The lid of a motor's terminal box is taken off whenever a cable is changed, and must seal to IP65 again afterwards with the same gasket.

The box is 80 x 90 mm outside. Taking its centre as origin, the rim is 3.5 mm wide on three sides and 5 mm on the fourth. Each corner has a square boss reaching 8.0 mm in from both sides at the rim, with an M3 lid screw 3.2 mm in from both. On each boss stands a bare metal foot of the lid, reaching 5.8 mm in from the sides. The feet earth the lid and hold it 1.0 mm above the rim. Water can pass the screw heads. 5,000 a year.

Nothing may lie under the feet, or the lid loses its earth. The gasket therefore gives up the corners: its outline is 79.6 x 89.6 mm with a 5.9 mm square notch in each. The screws stand in those notches, outside the seal, so water at their heads does no harm.

Between lid and rim the gap is always 1.0 mm. Closed-cell sponge of 1.5 mm is squeezed by a third there, with little force on a thin lid, and it springs back for the next closing.

Along the sides the strip is 3.5 mm wide, matching the narrow rim. Past each notch the inner edge runs diagonally, which keeps about 3 mm of sponge round the corner, mostly on the boss. With a square inner corner the notch, deeper than the strip is wide, would cut the frame apart. The notch's inside corner is rounded by 1.5 mm against tearing. It is die-cut as one frame.

The model, in OpenSCAD:

```openscad
// Lid gasket L.

$fn = 96;

sponge_free = 1.5;

// terminal box
box_w = 80;
box_z = [204, 294];
lid_inset = 3.2;

box_l = box_z[1] - box_z[0];
lid_foot = lid_inset + 2.6;  // a bare foot under each lid screw stands on the bare rim: it earths the lid and sets the gasket's squeeze

x = box_w / 2 - 0.2;
y = box_l / 2 - 0.2;
notch = lid_foot + 0.1;

module outside() {
    offset(r = -1.5) offset(delta = 1.5) {
        square([2 * x, 2 * (y - notch)], center = true);
        square([2 * (x - notch), 2 * y], center = true);
    }
}

module opening() {
    hull() {
        square([2 * (x - 3.5), 2 * (y - notch - 6)], center = true);
        square([2 * (x - notch - 6), 2 * (y - 3.5)], center = true);
    }
}

linear_extrude(sponge_free)
    difference() {
        outside();
        opening();
    }
```
